Two of these identical parts, 20 a year, close on each other at x = 0 as backbone and greased gear case of a 49 kg tracked robot, where teeth carry up to 3.2 kN and each belt pulls 990 N. In (y, z) millimetres, each takes axle housings at (±196.5, 57.5), with 60 pilots and 79 flanges seated at x = 26 on eight M4 on a 71 circle; idler pins of 12 at (±139.8, 63.5); drive units at (±99, 67.7), seated at x = 16 on four M4 and centred by 55 bearings that stand 2 proud; a hull box, also at x = 16; and a deck at z = 195 on three M5. It also takes the belt rollers' dowels of 6 at (±145.8, 148.9), two servo drives and a drive board on eight M3 at x = 16, and cables that come down through the deck at y = ±28. Inside each half run gears 72 and 50 across up to x = 11.6 and 40 across up to 14, while outside, belts with lug tips 57.5 from the axle centres begin at x = 19.5. Their pulleys, bored 82 round the axle housings' flanges, already begin at x = 17.

The part must seal, hold gear centres and stay between the belts. I rout it from 6061 plate, parting face first; reamed pin holes then locate the second side, so seats and gear rooms agree.

The body is 16 thick. Rooms 12 deep clear the two larger gears by 0.4 and leave a 4 mm wall, but only 1.55 where the seat of the drive unit's bearing overlaps the idler's room. Only the axle bosses rise to 26.

The nose has a radius of 44 round a gear room of 38, so its rim is 6 wide, too little for an M4 hole. A pad and two lobes widen it to 48.5, still 9 inside the lug tips. With one more screw above, five M4 clamp the seam round each final gear, 43.5 from its centre.

Clearance holes at one end face threads at the other. Two identical parts therefore screw together when one is turned half round. Pockets and a window between the hull boxes save weight. The window also lets the cables, which come down two channels from the deck, into the boxes.

The model, in FreeCAD:

```python
"""Spine half. The program's x, y and z are the robot's y, z and x. Half of the gear case between the belts; its joints are closed with liquid sealant, and each end takes 40 g of EP gear grease."""

import math
import FreeCAD as App
import Part
from FreeCAD import Vector

AXLE_Y, AXLE_Z = 196.5, 57.5
PULLEY_D = 90
ROLLER_Y, ROLLER_Z, ROLLER_D = 143, 150, 32
ROLLER_ECCENTRIC = 3
ROLLER_THROW = -22  # from a roller's centre to its pivot, square to the belt's pull
AXLE_SEAT_D = 60
LEAD_IN = 0.5
AXLE_BOSS_D = 79
AXLE_BOSS_X = 26
SPINE_T, POCKET_DEPTH, NOSE_R, NECK_Y = 16, 12, 44, 128
NOSE_SCREW_R, NOSE_LOBE_D, NOSE_BLEND, NOSE_PAD_ANGLES, GREASE_RUN = 43.5, 10, 7.5, (2, 34), 22
NOSE_LOBE_ANGLES, NOSE_TOP_ANGLE, SEAM_GRIP = (-45, -88), 100, 11
BOX_LOW_ROW = 26
BOX_HIGH_ROW = 152
CHANNEL_Y = 28
CHANNEL_W = 20
SERVO_Y = 25
BOARD_Z = 72
DRIVE_BOARD = (108, 72)
MODULE = 2
WHEEL_TEETH = 34
IDLER_TEETH = 23
PINION_TEETH = 18
TRAIN_RISE = 6
IDLER_PIN_D = 12
IDLER_REACH = MODULE * (WHEEL_TEETH + IDLER_TEETH) / 2
DRIVE_REACH = IDLER_REACH + MODULE * (IDLER_TEETH + PINION_TEETH) / 2
OUTPUT_X = 14
OUTPUT_BEARING = (30, 55, 10)
OUTPUT_SHIM_T, OUTPUT_NIP = 0.5, 0.05  # shims are chosen to the measured seat, so that the unit's screws nip the outer ring by 0.02 to 0.07
DECK_Z = 195
THREADS = {2.5: (0.45, 2.05, 2.9), 3: (0.5, 2.5, 3.4), 4: (0.7, 3.3, 4.5), 5: (0.8, 4.2, 5.5), 6: (1, 5, 6.6), 8: (1.25, 6.8, 9), 16: (1.5, 14.5, 17),
           20: (1.5, 18.5, 21)}


def polar(r, angle, about=(0, 0)):
    return about[0] + r * math.cos(math.radians(angle)), about[1] + r * math.sin(math.radians(angle))


def bolt_circle(d, count, start=0, about=(0, 0)):
    return [polar(d / 2, start + 360 * k / count, about) for k in range(count)]


def both(points):
    """The points and their mirror images."""
    return [(s * x, y) for x, y in points for s in (1, -1)]


def corners(x, y, about=(0, 0)):
    return [(about[0] + u, about[1] + v) for u, v in both([(x, y), (x, -y)])]


def symmetric(half):
    """An outline from its right half, listed from the bottom up."""
    return half + [(-p[0], *p[1:]) for p in reversed(half) if p[0]]


IDLER_AT, DRIVE_AT = (polar(r, 180 - TRAIN_RISE, (AXLE_Y, AXLE_Z)) for r in (IDLER_REACH, DRIVE_REACH))
SPINE_SCREWS = [(168, 112), (158, 21), (70, 180), (27, 29)]
SEAM_SCREWS = [polar(NOSE_SCREW_R, a, (AXLE_Y, AXLE_Z)) for a in (*NOSE_LOBE_ANGLES, *NOSE_PAD_ANGLES, NOSE_TOP_ANGLE)]  # round each final gear
JACKING_HOLE, BOX_DOWELS, DECK_DOWELS = (160, 130), [(54, BOX_LOW_ROW), (-54, BOX_HIGH_ROW)], [(8, -56), (-8, 56)]
BOX_SCREWS = both([(139, BOX_LOW_ROW), (139, 110), (108, BOX_HIGH_ROW)])
ROLLER_PINS = both([polar(ROLLER_ECCENTRIC, ROLLER_THROW, (ROLLER_Y, ROLLER_Z))])
STANDOFFS = corners(DRIVE_BOARD[0] / 2 - 4, DRIVE_BOARD[1] / 2 - 4)
SERVO_SCREWS = [(0, -27), (0, 27)]
HOUSING_SCREWS = bolt_circle(71, 8, 22.5)
UNIT_SCREWS = [polar(40.5, a) for a in (60, 120, 240, 300)]
DECK_SCREWS = both([(8, -119), (8, 0), (8, 119)])


def rounds(points, d, start, end, axis="z"):
    """Cylinders along z through points (x, y), or along y through points (x, z)."""
    low, height = min(start, end), abs(end - start)
    if axis == "y":
        return [Part.makeCylinder(d / 2, height, Vector(u, low, v), Vector(0, 1, 0)) for u, v in points]
    return [Part.makeCylinder(d / 2, height, Vector(u, v, low)) for u, v in points]


def clear(points, m, start, end, axis="z"):
    return rounds(points, THREADS[m][2], start, end, axis)


def tap(points, m, start, end, axis="z"):
    """Blind threads; the tap drill goes three pitches further."""
    deep = end + math.copysign(3 * THREADS[m][0], end - start)
    return rounds(points, m, start, end, axis) + rounds(points, THREADS[m][1], start, deep, axis)


def lead_in(points, d, level, way):
    """Chamfers on the mouths of bores that run that way along z."""
    return [Part.makeCone(d / 2 + LEAD_IN, d / 2 - LEAD_IN, 2 * LEAD_IN, Vector(x, y, level), Vector(0, 0, way)) for x, y in points]


def pad(width, height, depth, r=0, at=(0, 0)):
    """A block that stands on z = 0, with its upright edges rounded."""
    block = Part.makeBox(width, height, depth, Vector(at[0] - width / 2, at[1] - height / 2, 0))
    if r:
        block = block.makeFillet(r, [e for e in block.Edges if e.BoundBox.XLength < 0.01 and e.BoundBox.YLength < 0.01])
    return block


def wraps(wheels):
    """For wheels (x, y, r) listed anticlockwise: the angles at which a band meets and leaves each. A negative r makes a hollow in the band."""
    leaves = [math.degrees(math.atan2(b[1] - a[1], b[0] - a[0]) - math.acos(round((a[2] - b[2]) / math.dist(a[:2], b[:2]), 12)))
              for a, b in zip(wheels, wheels[1:] + wheels[:1])]
    return [(meet, meet + (leave - meet) % 360 - (360 if w[2] < 0 else 0)) for w, meet, leave in zip(wheels, leaves[-1:] + leaves, leaves)]


def band(wheels):
    """The face inside that band; a wheel without radius is a sharp corner."""
    arcs = [[Vector(*polar(w[2], a, w), 0) for a in (meet, (meet + leave) / 2, leave)] for w, (meet, leave) in zip(wheels, wraps(wheels))]
    edges = []
    for last, arc in zip(arcs[-1:] + arcs, arcs):
        if last[2].distanceToPoint(arc[0]) > 1e-5:
            edges.append(Part.LineSegment(last[2], arc[0]).toShape())
        if arc[0].distanceToPoint(arc[2]) > 1e-5:
            edges.append(Part.Arc(*arc).toShape())
    return Part.Face(Part.Wire(edges))


MAIN_WHEELS = [(AXLE_Y, AXLE_Z, PULLEY_D / 2), (ROLLER_Y, ROLLER_Z, ROLLER_D / 2), (-ROLLER_Y, ROLLER_Z, ROLLER_D / 2), (-AXLE_Y, AXLE_Z, PULLEY_D / 2)]
UNIT_FRAMES = [App.Placement(Vector(*DRIVE_AT, 0), App.Rotation(Vector(0, 0, 1), 180 - TRAIN_RISE)),
               App.Placement(Vector(-DRIVE_AT[0], DRIVE_AT[1], 0), App.Rotation(Vector(0, 0, 1), TRAIN_RISE))]  # x away from the axle
NOSE_SLOPE = wraps(MAIN_WHEELS)[0][1]
GREASE_AT = polar(GREASE_RUN, NOSE_SLOPE + 90, polar(NOSE_R, NOSE_SLOPE, (AXLE_Y, AXLE_Z)))
GREASE_PLUGS = [(Vector(x, y, SPINE_T / 2), Vector(u, v, 0)) for (x, y), (u, v) in zip(both([GREASE_AT]), both([polar(1, NOSE_SLOPE)]))]

axles, drives = both([(AXLE_Y, AXLE_Z)]), both([DRIVE_AT])

# a raised pad and two lobes on each nose take the seam's screws
lobe_r = NOSE_LOBE_D / 2
blend_reach = NOSE_R + NOSE_BLEND
blend_turn = math.degrees(math.acos((blend_reach**2 + NOSE_SCREW_R**2 - (lobe_r + NOSE_BLEND)**2) / (2 * blend_reach * NOSE_SCREW_R)))


def lobe(angle):
    return (*polar(NOSE_SCREW_R, angle, (AXLE_Y, AXLE_Z)), lobe_r)


def blend(angle):
    return (*polar(blend_reach, angle, (AXLE_Y, AXLE_Z)), -NOSE_BLEND)


nose = (AXLE_Y, AXLE_Z, NOSE_R)
upper, lower = NOSE_LOBE_ANGLES
first, last = NOSE_PAD_ANGLES
roller_r = ROLLER_D / 2 + NOSE_R - PULLEY_D / 2
# the lowest lobe blends into the straight underside
foot_y = AXLE_Z - blend_reach
foot_x = lobe(lower)[0] - math.sqrt((lobe_r + NOSE_BLEND)**2 - (lobe(lower)[1] - foot_y)**2)
shape = band(symmetric([
    (foot_x, foot_y, -NOSE_BLEND), lobe(lower), blend(lower + blend_turn), nose,
    blend(upper - blend_turn), lobe(upper), blend(upper + blend_turn), nose,
    blend(first - blend_turn), lobe(first), (AXLE_Y, AXLE_Z, NOSE_SCREW_R + lobe_r), lobe(last), blend(last + blend_turn), nose,
    (ROLLER_Y, ROLLER_Z, roller_r), (NECK_Y + 8, ROLLER_Z + roller_r + 8, -8), (NECK_Y, DECK_Z, 0)]))

half = shape.extrude(Vector(0, 0, SPINE_T))
half = half.fuse(rounds(axles, AXLE_BOSS_D, SPINE_T, AXLE_BOSS_X)).removeSplitter()
for centres, d, depth in ((axles, 76, POCKET_DEPTH), (both([IDLER_AT]), 53, POCKET_DEPTH), (drives, 48, SPINE_T)):  # gear rooms
    half = half.cut(rounds(centres, d, 0, depth))
# seats of the axle housings, and of the output bearings that centre the drive units
for centres, d, floor, mouth in ((axles, AXLE_SEAT_D, 0, AXLE_BOSS_X), (drives, OUTPUT_BEARING[1], OUTPUT_X - OUTPUT_SHIM_T + OUTPUT_NIP, SPINE_T)):
    half = half.cut(rounds(centres, d, floor, mouth))
    half = half.cut(lead_in(centres, d, mouth, -1))
for centres, d, mouth in ((both([IDLER_AT]), IDLER_PIN_D, POCKET_DEPTH), (ROLLER_PINS, 6, 0)):
    half = half.cut(rounds(centres, d, 0, SPINE_T))
    half = half.cut(lead_in(centres, d, mouth, 1))
half = half.cut(pad(80, 40, SPINE_T, 8, (0, 132)))  # window between the boxes
half = half.cut(pad(128, 66, 4.5, 8, (0, 72)))  # pockets that save weight
for s in (1, -1):
    half = half.cut(pad(80, 28, POCKET_DEPTH, 8, (s * 87, 128)))
    half = half.cut(pad(CHANNEL_W, 70, 7, at=(s * CHANNEL_Y, DECK_Z - 30)))
half = half.cut(tap([(y + u, z + v) for y, z in axles for u, v in HOUSING_SCREWS], 4, AXLE_BOSS_X, AXLE_BOSS_X - 9.5))
half = half.cut(tap([tuple(at.multVec(Vector(*p, 0)))[:2] for at in UNIT_FRAMES for p in UNIT_SCREWS], 4, SPINE_T, SPINE_T - 11.2))
half = half.cut(clear(BOX_SCREWS, 4, 0, SPINE_T))
half = half.cut(rounds(BOX_SCREWS, 8, 0, 8))
half = half.cut(rounds(BOX_DOWELS, 6, SPINE_T - 8.6, SPINE_T))
half = half.cut(clear(SPINE_SCREWS, 5, 0, SPINE_T))
half = half.cut(rounds(SPINE_SCREWS, 9.5, 10, SPINE_T))
half = half.cut(tap([(-x, y) for x, y in SPINE_SCREWS], 5, 0, 11.3))
half = half.cut(clear(SEAM_SCREWS, 4, 0, SPINE_T))
half = half.cut(rounds(SEAM_SCREWS, 7.5, SEAM_GRIP, SPINE_T))
half = half.cut(tap([(-x, y) for x, y in SEAM_SCREWS], 4, 0, 10.2))
half = half.cut(rounds([JACKING_HOLE], 5, 0, SPINE_T))  # a spine screw in this thread parts the halves
half = half.cut(tap([(x, y + BOARD_Z) for x, y in STANDOFFS + corners(SERVO_Y, SERVO_SCREWS[1][1])], 3, SPINE_T, 8))
half = half.cut(tap([(y, x) for x, y in DECK_SCREWS if x > 0], 5, DECK_Z, DECK_Z - 14, "y"))
half = half.cut(rounds([DECK_DOWELS[0][::-1]], 6, DECK_Z - 8.6, DECK_Z, "y"))
half = half.cut([Part.makeCylinder(5 / 2, 2 * 16, at - way * 16, way) for at, way in GREASE_PLUGS])

result = half.removeSplitter()
Part.show(result)
```
